On the outside of each half of a drive box, a plate closes the chain drive's wall and keeps the axle's outer bearing in its seat. Its datum is the axle. The bearing is a 6204, 47 mm outside with a 28.6 mm inner ring, and its end is flush with the wall; side forces on the wheel push it outward with up to 670 N. A 26 mm axle neck passes through. The wall has M4 threads at (103, 40), (112.5, 0) and (-30, 0). Top and bottom plates, 10 mm thick, end flush with the wall's face at heights 62 to 72 and -50 to -40, with three M4 threads each in their edges: at (-20, 67), (35.5, 67) and (91, 67) in the top plate, and at (-15, -45), (44, -45) and (103, -45) in the bottom one. The top plate is cut back to the wall's face only from 48.2 mm behind the axle to 120.2 mm ahead of it; beyond both ends it stands 8 mm further out. The wheel's inner side runs 20 mm from the wall. With the wheel off, mechanics must get a straight hex key past the rear edge to motor bolts 43 mm behind the axle, at heights 34 and -32. We need 600 a year.

The plate has to hold the bearing and tie the wall to the top and bottom plates. It is 8 mm 6061-T6, cut by laser, milled and black anodised. The thickness takes sunk M4 heads, 4.4 mm deep, with 3.6 mm under them, and leaves 12 mm to the wheel.

A 41 mm hole round the axle leaves a lip 3 mm wide over the bearing's outer ring and stays clear of the inner ring, which turns. Over that lip 670 N is a light load.

The plate is 168 x 122 mm, high enough to cover the edges of both 10 mm plates. Three screws go into each of them and three into the wall, so the side closes the box as a stiff frame.

The rear edge lies 48 mm behind the axle, over the line of the motor bolts. Two notches 12 mm high and 11 mm deep, at the bolts' heights, let the key pass. The lower corners have a 5 mm radius.

The model, in build123d:

```python
"""Side plate. Its origin is on the axle, in the wall's face; x points ahead, y up and z outward."""

from collections import namedtuple
from math import cos, radians, tan
from build123d import *

Sink = namedtuple("Sink", "d deep")
CLEAR = {3: 3.4, 4: 4.5, 5: 5.5, 6: 6.6, 8: 9}
SINK = {4: Sink(7.5, 4.4), 5: Sink(9.5, 5.4), 6: Sink(11, 6.5)}  # counterbores for ISO 4762
WHEEL_D = 150
AXLE_Z = WHEEL_D / 2
PLATE_T, BOTTOM_Z, TOP_Z = 10, 25, 147
WALL_LOW, WALL_HIGH = BOTTOM_Z + PLATE_T - AXLE_Z, TOP_Z - PLATE_T - AXLE_Z  # from the axle
INSIDE_R, CORNER_R = 5.5, 1
SIDE_T, SIDE_BACK, SIDE_FRONT, SIDE_R = 8, -48, 120, 5
SIDE_TOP_X, SIDE_LOW_X = (-20, 35.5, 91), (-15, 44, 103)
SIDE_WALL_SCREWS = [(103, 40), (112.5, 0), (-30, 0)]  # from the axle
KEY_NOTCH_X, KEY_NOTCH_W = -37, 12  # a key passes the side plate here to the other gear motor's inner bolts
WALL_BACK = -35
BEARING_LIP = 41
DRIVE_PCD = 94
DRIVE_X, DRIVE_RISE = 76.5, 1  # from the axle
UP = (Align.CENTER, Align.CENTER, Align.MIN)
CUT = Mode.SUBTRACT


def square_bolts(pcd, x=0, y=0):
    half = pcd / 2 * cos(radians(45))
    return [(x + i * half, y + j * half) for i, j in ((1, 1), (-1, 1), (-1, -1), (1, -1))]


def wall_outline(back=WALL_BACK, low=WALL_LOW, high=WALL_HIGH, r=CORNER_R):
    return [(back, low, r), (SIDE_FRONT, low, r), (SIDE_FRONT, high, CORNER_R), (back, high, CORNER_R)]


def key_notch(z):
    high, low = z + KEY_NOTCH_W / 2, z - KEY_NOTCH_W / 2
    return [(SIDE_BACK, high, CORNER_R), (KEY_NOTCH_X, high, INSIDE_R), (KEY_NOTCH_X, low, INSIDE_R), (SIDE_BACK, low, CORNER_R)]


DRIVE_BOLTS = square_bolts(DRIVE_PCD, DRIVE_X, DRIVE_RISE)
SIDE_OUTLINE = [*wall_outline(SIDE_BACK, WALL_LOW - PLATE_T, WALL_HIGH + PLATE_T, SIDE_R), *(corner for _, z in DRIVE_BOLTS[1:3] for corner in key_notch(z))]
SIDE_EDGE_SCREWS = [*((x, WALL_HIGH + PLATE_T / 2) for x in SIDE_TOP_X), *((x, WALL_LOW - PLATE_T / 2) for x in SIDE_LOW_X)]
Z = Vector(0, 0, 1)


def outline(corners):
    """A polygon with a radius at each corner."""
    edges, ends = [], []
    for before, (x, y, r), after in zip([corners[-1], *corners], corners, [*corners[1:], corners[0]]):
        p = Vector(x, y)
        a, b = (Vector(*before[:2]) - p).normalized(), (Vector(*after[:2]) - p).normalized()
        reach = r / tan(radians(a.get_angle(b)) / 2) if r else 0
        ends.append((p + a * reach, p + b * reach))
        if r:
            edges.append(Edge.make_tangent_arc(ends[-1][0], -a, ends[-1][1]))
    edges += [Edge.make_line(p, q) for (_, p), (q, _) in zip(ends, [*ends[1:], ends[0]]) if (p - q).length > 1e-6]
    return Face(Wire(edges))


def plate(corners, thickness):
    extrude(outline(corners), thickness, dir=Z)


def holes(points, d, low=None, high=None):
    """Plain holes along z: through all, or from low to high."""
    low, high = -400 if low is None else low, 400 if high is None else high
    with Locations(*((x, y, low) for x, y in points)):
        Cylinder(d / 2, high - low, align=UP, mode=CUT)


def sunk_holes(points, d, face, way=1):
    """Counterbored for ISO 4762 in the face at that height, which looks up (1) or down (-1)."""
    holes(points, CLEAR[d])
    holes(points, SINK[d].d, *sorted((face, face - way * SINK[d].deep)))


with BuildPart() as side:
    plate(SIDE_OUTLINE, SIDE_T)
    holes([(0, 0)], BEARING_LIP)
    sunk_holes([*SIDE_EDGE_SCREWS, *SIDE_WALL_SCREWS], 4, SIDE_T)

result = side.part
```
